- Part of a robot joint's holding brake. It turns with the motor shaft until a pin drops into its path.
- Shaft: 24 mm diameter, up to 3000 rpm, geared 120 to 1 to the arm. At rest the arm may move by no more than 0.5°.
- Two bronze washers of 40 mm diameter, keyed to the shaft, clamp the star with 600 N (275 N in one of the three joints), so that it slips at about 3.9 N m (1.8 N m in that one).
- Pin: 4.95 mm diameter, centre 27 mm from the axis. Its full diameter reaches 3.5 mm below the brake plate, and the star's upper face runs 1.5 mm below that plate.
- Free radius: 31.5 mm.
- The blow at full speed is estimated at 1080 N.
- 300 a year.

Six claws give a stop every 60° of the shaft, so the arm moves by less than 60 / 120 = 0.5°. At the pin's radius the gaps are 26 mm wide, ample for a 5 mm pin to fall into.

The star is 2 mm thick, all that the pin's full diameter can cover. Light claws soften the blow: each tapers to 1.2 mm at its tip, 30 mm from the axis, and bends like a spring while the clutch begins to slip. The highest stress is near 20 mm radius, where the claw is 4.2 mm wide: 6 x 1080 x 7.1 / (2 x 4.2²) = about 1300 MPa. Only hardened spring steel stands that, and it has to be proved by test. Blends of 5 mm ease the roots.

It is laser cut from hardened strip, stress relieved at 300 °C and tumbled. The 24.2 mm bore lets it turn on the shaft when it slips.

CAD program (CadQuery, mm):

```python
"""Big brake star. Free on the motor shaft's tail, between the two clutch washers. When the pin stops it at speed, the tapered claw springs under the blow, and the shaft slips on and is braked by friction. z = 0 is its lower face, 3.5 mm below the brake plate, and z points toward that plate."""

import math
import cadquery as cq

bearing = (6805, 25, 37, 7, 28.8)  # number, bore, outside, width, inner ring's outside
root, tip, width, blend = 15.5, 30, 10, 5  # radii of root and tips; width of a claw, carried on to the axis; radius of its blend
tail = bearing[1] - 1

BRAKE_ANGLE = 138
STAR = 2
CLAWS = 6
CLAW_TIP = (1.2, 0.5)
STAR_PLAY = 0.2

narrow, radius = CLAW_TIP
claw = (
    cq.Workplane("XY")
    .polyline([(0, -width / 2), (tip, -narrow / 2), (tip, narrow / 2), (0, width / 2)])
    .close()
    .extrude(STAR)
    .edges("|Z and >X")
    .fillet(radius)
)

star = cq.Workplane("XY").circle(root).extrude(STAR)
for i in range(CLAWS):
    star = star.union(claw.rotate((0, 0, 0), (0, 0, 1), i * 360 / CLAWS))

# blends between the claws and the root circle
star = (
    star.edges("|Z")
    .filter(lambda e: math.hypot(e.Center().x, e.Center().y) < (root + tip) / 2)
    .fillet(blend)
)
star = star.cut(cq.Workplane("XY").circle((tail + STAR_PLAY) / 2).extrude(STAR))

result = star.rotate((0, 0, 0), (0, 0, 1), BRAKE_ANGLE + 180 / CLAWS)
```
